On each side of a powered walking frame, a push button sits under the wearer's hand. This part holds it against the flat outer face of the waist plate. The button's axis is upright, 15 mm out from the plate. It fits a 16 mm panel hole, reaches 24 mm below the panel's top, and is held by a nut 19.5 mm across and 3 mm thick. One version has a head 28 mm wide. Two M3 screws come through the plate, 14.5 mm either side of the button's axis and 15.5 mm below the panel's top. The lead arrives from below with its plug, the larger of which is a 3-way JST XH, about 9.8 by 5.7 mm. Along the plate there is 31 mm of room on one side of the axis and 22 mm on the other. It is used indoors and on dry walks; 80 a year.

A small hollow box with a different opening on three faces suits sintered PA12, and at 80 a year no mould would pay. It measures 38 mm along the plate, 30 out and 31 high, with 14 mm radii on the outer corners where a hand or sleeve brushes past.

The face toward the waist plate is left open, and the plate closes it. Through that opening the nut slides in sideways under the 3 mm top, into a channel 21 mm wide. The button hole is 16.2 mm. Below the button's end 5 mm remain for the terminals, then a 2 mm floor with an 8 mm hole for the lead and its plug. As drawn, that hole is too small for the 3-way plug, which measures 11.3 mm across its corners. It must be opened to 12 mm before the pod is made.

The side walls are 8.5 mm thick because each holds a threaded insert for an M3 screw, in a hole 4 mm wide and 8 deep. The pod is symmetrical, so one piece serves both sides and both buttons.

The model, in build123d:

```python
"""Button pod."""

import math
from build123d import *

POD = (30, 38, 31)
POD_HOLES = 29
POD_BORE = 21
POD_TOP = 3
POD_FLOOR = 2
UP = (Align.CENTER, Align.CENTER, Align.MIN)
DOWN = (Align.CENTER, Align.CENTER, Align.MAX)


def barrel(d, z0, z1, mode=Mode.ADD, at=(0, 0)):
    """A round boss, or a bore, along z."""
    with Locations((*at, z0)):
        Cylinder(d / 2, z1 - z0, align=UP, mode=mode)


def holes(plane, points, d, depth, sink=0):
    """Holes from a face inward; sink is the diameter of a 90 degree countersink."""
    with Locations(plane), Locations(*points):
        Cylinder(d / 2, depth, align=DOWN, mode=Mode.SUBTRACT)
        if sink:
            Cone(d / 2, sink / 2, (sink - d) / 2, align=DOWN, mode=Mode.SUBTRACT)


def at_points(sketch, *points):
    return [v for v in sketch.vertices() if any(math.dist((v.X, v.Y), p) < 1e-3 for p in points)]


def outline(points, plane=Plane.XY):
    """A polygon; a corner given as (x, y, radius) is rounded."""
    with BuildSketch() as sketch:
        with BuildLine():
            Polyline([p[:2] for p in points], close=True)
        make_face()
        for p in points:
            if len(p) > 2:
                fillet(at_points(sketch, p[:2]), p[2])
    return plane * sketch.sketch


out, w, high = POD[0] / 2, POD[1] / 2, POD[2]
with BuildPart() as part:
    extrude(outline([(out, -w), (out, w), (-out, w, 14), (-out, -w, 14)]), high, dir=(0, 0, -1))
    with BuildSketch(Plane.XY.offset(-POD_TOP)):
        with Locations((out, 0)):
            SlotCenterToCenter(2 * out, POD_BORE)
    extrude(amount=POD_TOP + POD_FLOOR - high, mode=Mode.SUBTRACT)
    barrel(16.2, -POD_TOP, 0, Mode.SUBTRACT)  # 16 mm panel hole
    barrel(8, -high, -POD_TOP, Mode.SUBTRACT)  # for the lead; the 3-way plug needs 12
    holes(Plane.YZ.offset(out), [(k * POD_HOLES / 2, -high / 2) for k in (-1, 1)], 4, 8)

result = part.part
```
